A robot's carton gripper has two parallel beams, 60 mm wide and 333 mm apart between centres, with level tops and an upright M8 screw through each, 115 mm from its end. Across these ends goes a shelf for a terminal box 150 mm wide, a valve block 138 mm wide and a pressure switch 56 mm wide, 1.6 kg together. Each is 80 mm deep and has two 5.5 mm holes in a lug across its width, 10 mm in from its ends and 50 mm from its middle. The gripper stops hard, at about 30 m/s², and every gram counts against the robot's payload. 1,500 a year, indoors.

Mass matters here, so the shelf is 6061-T6 sheet, laser-cut, tapped and anodised: 449 x 140 x 5 mm, about 0.85 kg.

The three units stand in one row, with their lugs toward the gripper's middle. The shelf begins flush with one beam's outer side and runs 56 mm past the other, since the valve block overhangs that beam by 32 mm.

Between the beams 273 mm hang free. A hard stop puts about 50 N there, or 3.4 N m, and the section modulus is 583 mm³, so the stress is 6 MPa. The threads set the thickness instead: 5 mm gives an M5 screw six turns, so the units come off from above without nuts.

Two 9 mm holes take the M8 screws that also hold the beams.

The part in build123d (millimetres):

```python
"""Valve shelf. The origin lies on the gripper's turning axis, level with the beams' tops; the beams end at y = -400, flush with the shelf's edge."""

import math
from typing import NamedTuple
from build123d import *

COARSE = {3: 0.5, 4: 0.7, 5: 0.8, 6: 1, 8: 1.25, 10: 1.5, 12: 1.75, 16: 2, 20: 2.5, 24: 3}
CLEAR = {3: 3.4, 4: 4.5, 5: 5.5, 6: 6.6, 8: 9, 10: 11, 12: 13.5, 16: 17.5, 20: 22, 24: 26}
SHELF = 5
BEAMS_X = (-204, 129)
ADAPTER_SCREWS_Y = 80
SHELF_X = (-234, 215)
SHELF_Y = 330
SHELF_WIDTH = 140
SHELF_SCREWS_Y = 285
BOX_AT, VALVES_AT, SWITCH_AT = -28, 122, -148
FLIP = Rot(180, 0, 0)
SIDES = (-1, 1)


def facing(side, z, x=0, y=0):
    """A place at height z that looks along +z or -z."""
    return Pos(x, y, z) * (FLIP if side < 0 else Rot())


def on(place, points):
    return [place * Pos(*p) for p in points]


def outline(points, radius=0, z=0):
    face = Face(Wire.make_polygon([(x, y, z) for x, y in points]))
    face = face if face.normal_at().Z > 0 else Face(Wire.make_polygon([(x, y, z) for x, y in points[::-1]]))
    return face.fillet_2d(radius, face.vertices()) if radius else face


def oblong(width, height, radius=0, x=0, y=0, z=0):
    return outline([(x + a * width / 2, y + b * height / 2) for a, b in ((-1, -1), (1, -1), (1, 1), (-1, 1))], radius, z)


def half_section(points):
    """Radius and height of each corner, to be revolved about z."""
    return Face(Wire.make_polygon([(r, 0, z) for r, z in points]))


class Pad(NamedTuple):
    """A machined face of a casting, within diameter d round its place; spigot: (diameter, height) left standing on it."""
    name: str
    place: Location
    d: float
    hole: float = 0
    spigot: tuple = ()


class Holes(NamedTuple):
    """Holes under their places. kind: drill, tap or ream; head: (diameter, depth) of a counterbore; sink: diameter of a countersink; flat: drawn without the drill's point; point: its angle."""
    name: str
    places: list
    d: float
    depth: float
    kind: str = "drill"
    through: bool = False
    head: tuple = ()
    fine: float = 0
    sink: float = 0
    flat: bool = False
    point: float = 140

    @property
    def pitch(self):
        return self.fine or COARSE[self.d]

    @property
    def drill(self):
        return round(self.d - self.pitch, 2) if self.kind == "tap" else round(self.d - 0.3, 1) if self.kind == "ream" else self.d

    @property
    def drilled(self):
        return self.depth if self.through or self.flat else self.depth + (3 * self.pitch if self.kind == "tap" else 2 * (self.kind == "ream"))

    def sketch(self):
        mouth = [(self.head[0] / 2, 0), (self.head[0] / 2, -self.head[1]), (self.d / 2, -self.head[1])] if self.head else [(self.d / 2, 0)]
        mouth = [(self.sink / 2, 0), (self.d / 2, (self.d - self.sink) / 2)] if self.sink else mouth
        pilot = [(self.drill / 2, -self.depth), (self.drill / 2, -self.drilled)] * (self.drilled > self.depth)
        point = 0 if self.through or self.flat else self.drill / 2 * math.tan(math.radians(90 - self.point / 2))
        return half_section([(0, 0), *mouth, (self.d / 2, -self.depth), *pilot, (0, -self.drilled - point)])

    def threads(self):
        return [{"male": False, "d": self.d, "pitch": self.pitch, "from": point_of(p), "to": point_of(p, 0, 0, -self.depth)} for p in self.places]


def machine(*features):
    """Cuts seats and holes out of the piece that is being built."""
    for feature in features:
        if not isinstance(feature, Pad):
            with Locations(*feature.places):
                add(Solid.revolve(feature.sketch().rotate(Axis.Z, 100), 360, Axis.Z), mode=Mode.SUBTRACT)


def point_of(place, x=0, y=0, z=0):
    return [round(v, 4) for v in (place * Pos(x, y, z)).position]


class Plate(NamedTuple):
    """Cut from sheet, on z = 0: its outline, what is cut out of it, and what is drilled afterwards."""
    thick: float
    shape: Face
    cutouts: list = ()
    holes: list = ()


def rounds(d, points):
    return [Face(Wire.make_circle(d / 2, Plane((x, y, 0)))) for x, y in points]


def tapped(name, points, d, thick, fine=0):
    return Holes(name, on(facing(1, thick), points), d, thick, "tap", True, fine=fine)


ADAPTER_SCREWS, SHELF_SCREWS = ([(x, side * y) for x in BEAMS_X for side in SIDES] for y in (ADAPTER_SCREWS_Y, SHELF_SCREWS_Y))
SHELF_UNITS = ((BOX_AT, 150), (VALVES_AT, 138), (SWITCH_AT, 56))
UNIT_Y, UNIT_LUG = -358, 50


def lug_screws(x, width, y=UNIT_Y):
    return [(x + side * (width / 2 - 10), y + UNIT_LUG) for side in SIDES]


SHELF_SHEET = Plate(SHELF, oblong(SHELF_X[1] - SHELF_X[0], SHELF_WIDTH, 8, sum(SHELF_X) / 2, -SHELF_Y), rounds(CLEAR[8], SHELF_SCREWS[::2]),
                    [tapped("valves, box and switch", [p for unit in SHELF_UNITS for p in lug_screws(*unit)], 5, SHELF)])
sheet = SHELF_SHEET

with BuildPart() as piece:
    extrude(sheet.shape, sheet.thick)
    for cutout in sheet.cutouts:
        extrude(cutout, sheet.thick, dir=(0, 0, 1), mode=Mode.SUBTRACT)
    machine(*sheet.holes)

result = piece.part
```
